A glass dome covers the laser scanner of a robot for gas plants. A metal flange holds the dome down by its collar, and this piece keeps metal off glass.

- Glass: the barrel is 108 mm across and the collar 118. A 1 mm fillet joins them, so the collar's flat top starts at 110.
- Flange: flat face over the collar, inside a recess 119 across. Once screwed down solid, it leaves a gap of 1.2 mm over the collar.
- In a water test at 10.5 bar, the dome lifts against the flange with 7.9 kN.
- It must even out small errors of glass and metal.
- Outdoors, with oil mist.
- 50 a year.

Glass breaks where metal touches it at a point, so the layer between must be soft and cover all of the collar's flat. The ring runs from 110 to 118 mm: the bore stays off the fillet, where rubber would wedge, and the outside ends with the collar.

NBR stands oil mist, but outdoors ozone cracks the plain grade where it is stretched, as at the edges of a squeezed ring. So the sheet must be an NBR/PVC blend, which stands both. The sheet is 1.5 mm thick, and the flange closes the gap to 1.2, a squeeze of 20%. That takes up uneven faces, while the solid stop keeps the screws from crushing the rubber.

In the water test 7.9 kN acts on 1,433 mm², which is 5.5 MPa. So narrow a ring will give further under that, and the test must show that the glass stays clear of the flange.

A plain flat ring is cut from sheet by water jet; at 50 a year a cutting die is not worth making. It must not be laser-cut: the heat drives hydrogen chloride out of the PVC, which is toxic and corrodes the machine.

The part in build123d (millimetres):

```python
"""Dome gasket."""

from build123d import *

PEDESTAL_TOP = 582
LIDAR_BASE_T = 4
LIDAR_WINDOW = (108, PEDESTAL_TOP + LIDAR_BASE_T, 704)
DOME_COLLAR = (118, 10)
DOME_GASKET = (1.5, 1.2)


def outline(points, plane=Plane.XY):
    """A closed outline; a third value rounds that corner."""
    with BuildSketch(plane) as sketch:
        Polygon(*[p[:2] for p in points], align=None)
        for p in points:
            if len(p) > 2:
                fillet(sketch.vertices().sort_by_distance((p[0], p[1], 0))[0], p[2])
    return sketch.sketch


def make_turned(points):
    with BuildPart() as part:
        revolve(outline(points, Plane.XZ), Axis.Z)
    return part.part


bore = LIDAR_WINDOW[0] + 2
d = DOME_COLLAR[0]
width = DOME_GASKET[0]
z = -DOME_GASKET[0] / 2

result = make_turned([(bore / 2, z), (d / 2, z), (d / 2, z + width), (bore / 2, z + width)])
```
